When the robot's mast rises, half a metre of thin camera cable is drawn off a spring reel. The cable comes down from the reel, turns under your wheel and goes up inside the mast. The two vertical runs are 40 mm apart, centre to centre, and level with the wheel's axis on either side.

The cable is 2.4 mm across and mustn't bend tighter than eight diameters. The wheel turns on a fixed 4 mm steel pin in a fork whose gap is 5.8 mm wide and 43.2 mm across. A flat metal face lies 22 mm below the axis. The pull is only the reel's light spring, but the cable goes slack at times and must not come off or get trapped. No one will oil it. Five a year.

Runs 40 mm apart put the cable's centre on a 20 mm radius, or 8.3 of its diameters, so the groove's floor lies at 18.8 mm.

Acetal turns easily and runs dry on a steel pin, so the wheel needs no bearing: the bore is 4.1 mm. It is 5 mm wide, which leaves 0.4 mm on each side in the fork.

The groove is 3 mm wide with a round floor, so the 2.4 mm cable lies free without wandering. Its rims stand at 20.6 mm, and the cable sits 0.6 mm proud of them. Higher rims aren't needed at the bottom: the gap between rim and metal face is 1.4 mm, less than the cable's thickness, so a slack cable can't climb out there. The cable itself still clears that face by 0.8 mm.

Up the sides nothing holds a slack cable. From 18° off the bottom the flat face lies more than 2.4 mm below the rims, and the fork, only 11.4 mm wide, doesn't reach that far out. There the cable can climb out, so as drawn the need isn't met. A fixed guard must be added on each side, following the rims at 1.4 mm from the metal face up to the level of the axis; it goes on after the wheel.

The part in CadQuery (millimetres):

```python
"""Cable sheave. Turns the camera cable round, from inside the mast up to the reel; the metal face below lies too close for the cable to jump off at the bottom, but the sides still need a guard. It is drawn lying flat: its axis is z, and z = 0 is one of its sides."""

import cadquery as cq

CABLE_D = 2.4
SHEAVE_R = 20
SHEAVE_LIP = 0.6
SHEAVE_W = 5
SHEAVE_GROOVE = 3
SHEAVE_PIN = (4, 24)

SHEAVE_ROOT = SHEAVE_R - CABLE_D / 2

groove = (
    cq.Workplane("XZ")
    .moveTo(SHEAVE_ROOT + SHEAVE_GROOVE, SHEAVE_W / 2)
    .slot2D(2 * SHEAVE_GROOVE, SHEAVE_GROOVE)
    .revolve(360, (0, 0, 0), (0, 1, 0))
)

sheave = (
    cq.Workplane("XY")
    .circle(SHEAVE_R + SHEAVE_LIP)
    .circle((SHEAVE_PIN[0] + 0.1) / 2)
    .extrude(SHEAVE_W)
    .edges("%CIRCLE")
    .chamfer(0.2)
    .cut(groove)
)

result = sheave
```
